A pump's outlet elbow carries a bendable metal spout. Each time the user bends the spout sideways, up to 1 N m tries to turn the elbow on its taped thread. Stop that.

Datum: the outlet thread's axis where it leaves the flat plastic face of the pump housing, with y outward and z up. The elbow's upright arm is 18 mm in diameter and stands at y 29, give or take 1 mm, depending on where the thread tightens. Its ball, 20 mm in diameter, is centred on the axis. The arm's top is at z 21, where the spout's fitting lands. Between housing and elbow sits a nipple with a 19 mm hexagon.

Behind the housing face the pump offers two M4 threads, 28 mm apart at z 28. The elbow is already on when your part is fitted from above. All of it lies in alkaline degreaser. 3,000 a year.

An angle bracket holds the upright arm in a hole and passes the moment to the pump's two threads. It is 1.5 mm DC01, 44 mm wide, laser-cut with one bend and powder coated against the degreaser.

The level leg has to grip the arm above the ball and the hexagon, whose corners reach z 11, and below the spout fitting at z 21. I set its middle at z 13. There the 1 N m becomes 1,000 / 13 = 77 N sideways, which the two screws share easily.

The hole is a slot 18.6 mm wide and 20.6 mm long, with its length along y. Across, it leaves 0.3 mm a side, so the elbow can lean only about a degree. Lengthwise it allows the 1 mm either way that the thread needs.

The leg runs out to y 47, so 7.7 mm of metal closes the slot. Its outer corners are rounded to 18 mm. The upright leg has two 4.5 mm holes at z 28.

CAD program (CadQuery, mm):

```python
"""Elbow seat. The origin is the brief's datum, but y points into the housing, so outward is -y."""

import cadquery as cq

STRIP = 1.5
SCREW_HOLE = 4.5
HEX_T = 6
ELBOW_D = 18
ELBOW_ARM = 21
CLOCKING = 2  # more than a pitch, so that the elbow can be turned upright on its taped thread
ELBOW_OUT = HEX_T + CLOCKING + ELBOW_ARM
SEAT_W, SEAT_Z, SEAT_SCREWS, SEAT_SCREW_Z = 44, 13, 28, 28

top = SEAT_SCREW_Z + 8
bottom = SEAT_Z - STRIP / 2
front = -ELBOW_OUT - ELBOW_D

# The strip, bent with an inner radius of its own thickness
seat = (
    cq.Workplane("YZ")
    .moveTo(0, top)
    .lineTo(0, bottom + 2 * STRIP)
    .tangentArcPoint((-2 * STRIP, bottom), relative=False)
    .lineTo(front, bottom)
    .lineTo(front, bottom + STRIP)
    .lineTo(-2 * STRIP, bottom + STRIP)
    .tangentArcPoint((-STRIP, bottom + 2 * STRIP), relative=False)
    .lineTo(-STRIP, top)
    .close()
    .extrude(SEAT_W / 2, both=True)
    .edges("|Z")
    .edges("<Y")
    .fillet(ELBOW_D)
)

# Slot for the elbow
elbow_slot = (
    cq.Workplane("XY")
    .center(0, -ELBOW_OUT)
    .slot2D(CLOCKING + ELBOW_D + 0.6, ELBOW_D + 0.6, 90)
    .extrude(2 * SEAT_Z)
)

# Screw holes in the upright leg
screw_holes = (
    cq.Workplane("XZ", origin=(0, 0, SEAT_SCREW_Z))
    .rarray(SEAT_SCREWS, 1, 2, 1)
    .circle(SCREW_HOLE / 2)
    .extrude(2 * STRIP, both=True)
)

result = seat.cut(elbow_slot).cut(screw_holes)
```
